A 40 g lamp on a camera drone is tilted by hand, at least 45° each way, about an axis 18 mm above the roof plate. From the roof point under that axis (x left, y rear, mm), M3 post screws are available at (±13.5, −9) and M2 screws come from below at (±5.5, 7). The lamp brings two fingers, 3 thick with 7 mm end radius, lying from 1.6 to 4.6 on each side of the middle; an M5 thumbscrew enters from the right and ends in an M5 dome nut, 8 across flats, on the left. A thin radio aerial must run lengthwise beneath the hinge, motor vibration should be softened, and 200 are needed a year without tooling.

Legs, fork and nut seat in one piece without a mould point to PA12 powder printing, which needs no supports.

Three fingers take the lamp's two in slots of 3.2. The middle one is 3 thick and the outer ones 4. The slots are hollowed to a radius of 7.3 round the axis for the lamp's finger ends; in front of and behind this hollow their floor lies 4.5 below the axis and stops the lamp at 54°.

Two flattened loops, 28.5 long with 2.8 walls, form four C-shaped legs. They are the springy link to the roof, though how much vibration they take out needs a test. They also leave a tunnel 6.9 high for the aerial.

Ears 2 thick reach the post screws, and the floor has hexagons for two M2 nuts. The dome nut is pressed into a 7.9 hexagon, 3.9 deep. A boss standing 1.4 proud gives that depth and leaves 1.5 of finger behind the nut.

The model, in CadQuery:

```python
"""Hinge base. Three fingers on four C-shaped legs; the origin lies on the top plate, under the hinge."""

import math

import cadquery as cq

BODY_POST_L = 38.5
M2_CLEAR = 2.2
M3_CLEAR = 3.2
M5_CLEAR = 5.2
PRINT_PLAY = 0.2  # more on each printed clearance hole
FRAME_T, TOP_T, CARRIER_T = 6, 2.5, 2
BODY_POST_X, BODY_POST_Y = 13.5, 69
CARRIER_GAP = 6
BATTERY_H = 40
STRAP_T = 1
PAD_T = 3
Z_BATTERY = STRAP_T
Z_CARRIER = Z_BATTERY + BATTERY_H + PAD_T
Z_FRAME = Z_CARRIER + CARRIER_T + CARRIER_GAP
Z_DECK = Z_FRAME + FRAME_T
Z_TOP = Z_DECK + BODY_POST_L
Z_ROOF = Z_TOP + TOP_T
HINGE_Y = -60
HINGE_Z = 117
FINGER_T, FINGER_GAP, FINGER_R, CHEEK_FINGER_T = 3, 3.2, 7, 4
FORK_HALF = FINGER_T / 2 + FINGER_GAP + CHEEK_FINGER_T
LOOP_L, LOOP_H, LOOP_Y, LOOP_WALL, LOOP_W = 28.5, 12.5, 3, 2.8, 3.6
FORK_ROOT_L, FORK_ROOT_Y, SLOT_FLOOR = 19, 1.5, 13.5
LEG_BLEND, LEG_EDGE, BELLY_R, RAMP_L, FLANK_ANGLES = 5, 0.8, 2, 3.5, (6, 22)
EAR_D, EAR_T, RIM_END = 6.5, 2, 11
BASE_SCREW_X, BASE_SCREW_Y, M2_AF, M2_NUT_H = 5.5, 7, 4, 1.6
BOSS_D, BOSS_H, M5_AF = 13.4, 1.4, 8
NUT_POCKET, NUT_GRIP, NUT_PLAY, LEAD_IN = 2.5, 0.1, 0.3, 0.4  # the dome nut is pressed into its hexagon
BASE_HOLES = [(side * BASE_SCREW_X, HINGE_Y + BASE_SCREW_Y) for side in (1, -1)]

axis_z, ear_y, toe = HINGE_Z - Z_ROOF, -BODY_POST_Y - HINGE_Y, FORK_ROOT_Y - FORK_ROOT_L / 2 + 1


def side_plane(x):
    """A workplane seen from the side, at x."""
    return cq.Workplane("YZ", origin=(x, 0, 0))


def over_corners(flats):
    """The width of a hexagon over its corners, from its width across flats."""
    return flats / math.cos(math.radians(30))


def crown(angle):
    """A point on the round top of the fingers."""
    a = math.radians(angle)
    return FINGER_R * math.cos(a), axis_z + FINGER_R * math.sin(a)


def fork(x, width):
    """The fork without its legs, from x over the width."""
    root_z = LOOP_H - LOOP_WALL
    first, last = 180 - FLANK_ANGLES[0], FLANK_ANGLES[1]
    return (
        side_plane(x)
        .moveTo(FORK_ROOT_Y + FORK_ROOT_L / 2, root_z)
        .lineTo(*crown(last))
        .threePointArc(crown((first + last) / 2), crown(first))
        .lineTo(FORK_ROOT_Y - FORK_ROOT_L / 2, root_z)
        .close()
        .extrude(width)
    )


def loop(length, height):
    """A slot-shaped block as wide as a leg."""
    return side_plane(FORK_HALF).moveTo(LOOP_Y, LOOP_H / 2).slot2D(length, height).extrude(-LOOP_W)


# cheeks: the fork blended into the loop of two legs
outline = fork(FORK_HALF, -LOOP_W).union(loop(LOOP_L, LOOP_H)).faces(">X").wires().val()
outline = outline.offset2D(LEG_BLEND)[0].offset2D(-LEG_BLEND)[0]
base = (
    cq.Workplane("YZ")
    .add(outline)
    .toPending()
    .extrude(-LOOP_W)
    .faces(">X")
    .edges()
    .chamfer(LEG_EDGE)
    .cut(loop(LOOP_L - 2 * LOOP_WALL, LOOP_H - 2 * LOOP_WALL))
    .mirror("YZ", union=True)
)

# the root of the fingers, and the floor with its ramp
inner = FORK_HALF - LOOP_W
root = fork(-inner, 2 * inner).faces("<Z").edges("|X").fillet(BELLY_R)
floor = (
    side_plane(-inner)
    .polyline([(toe - RAMP_L, 0), (RIM_END, 0), (RIM_END, LOOP_WALL), (toe, LOOP_WALL), (toe - RAMP_L, 1)])
    .close()
    .extrude(2 * inner)
)
base = base.union(root).union(floor)

# ears, and a rim that runs out along each leg
ears = (
    cq.Workplane("XY")
    .polyline(
        [
            (inner, ear_y + 1),
            (BODY_POST_X, ear_y - 1),
            (BODY_POST_X + 2, ear_y + 2),
            (FORK_HALF + 1, RIM_END),
            (inner, RIM_END),
        ]
    )
    .close()
    .extrude(EAR_T)
    .union(cq.Workplane("XY").moveTo(BODY_POST_X, ear_y).circle(EAR_D / 2).extrude(EAR_T))
    .mirror("YZ", union=True)
)
base = base.union(ears)

# gaps between the fingers
for start in (FINGER_T / 2, -FINGER_T / 2 - FINGER_GAP):
    gap = (
        side_plane(start)
        .moveTo(0, SLOT_FLOOR + LOOP_L / 2)
        .rect(LOOP_L, LOOP_L)
        .extrude(FINGER_GAP)
        .union(side_plane(start).moveTo(0, axis_z).circle(FINGER_R + 0.3).extrude(FINGER_GAP))
    )
    base = base.cut(gap)

# boss with the pocket of the dome nut
boss = cq.Solid.makeCone(
    BOSS_D / 2,
    BOSS_D / 2 - 1,
    BOSS_H + LEG_EDGE,
    cq.Vector(FORK_HALF - LEG_EDGE, 0, axis_z),
    cq.Vector(1, 0, 0),
)
boss_top = (FORK_HALF + BOSS_H, 0, axis_z)
nut_af = M5_AF - NUT_GRIP
pocket = (
    cq.Workplane("YZ", origin=boss_top)
    .polygon(6, over_corners(nut_af))
    .extrude(-(BOSS_H + NUT_POCKET))
)
lead_in = (
    cq.Workplane("YZ", origin=boss_top)
    .polygon(6, over_corners(nut_af + 2 * LEAD_IN))
    .workplane(offset=-LEAD_IN)
    .polygon(6, over_corners(nut_af))
    .loft(ruled=True)
)
base = base.union(cq.Workplane(obj=boss)).cut(pocket).cut(lead_in)

# holes for the hinge screw, the body posts and the base screws
hinge_hole = side_plane(-20).moveTo(0, axis_z).circle((M5_CLEAR + PRINT_PLAY) / 2).extrude(40)
post_holes = (
    cq.Workplane("XY", origin=(0, 0, -1))
    .pushPoints([(BODY_POST_X, ear_y), (-BODY_POST_X, ear_y)])
    .circle((M3_CLEAR + PRINT_PLAY) / 2)
    .extrude(EAR_T + 2)
)
base_holes = (
    cq.Workplane("XY", origin=(0, -HINGE_Y, 0))
    .pushPoints(BASE_HOLES)
    .circle((M2_CLEAR + PRINT_PLAY) / 2)
    .extrude(LOOP_WALL)
)
base_nuts = (
    cq.Workplane("XY", origin=(0, -HINGE_Y, LOOP_WALL))
    .pushPoints(BASE_HOLES)
    .polygon(6, over_corners(M2_AF + NUT_PLAY))
    .extrude(-M2_NUT_H)
)
base = base.cut(hinge_hole).cut(post_holes).cut(base_holes).cut(base_nuts)

result = base
```
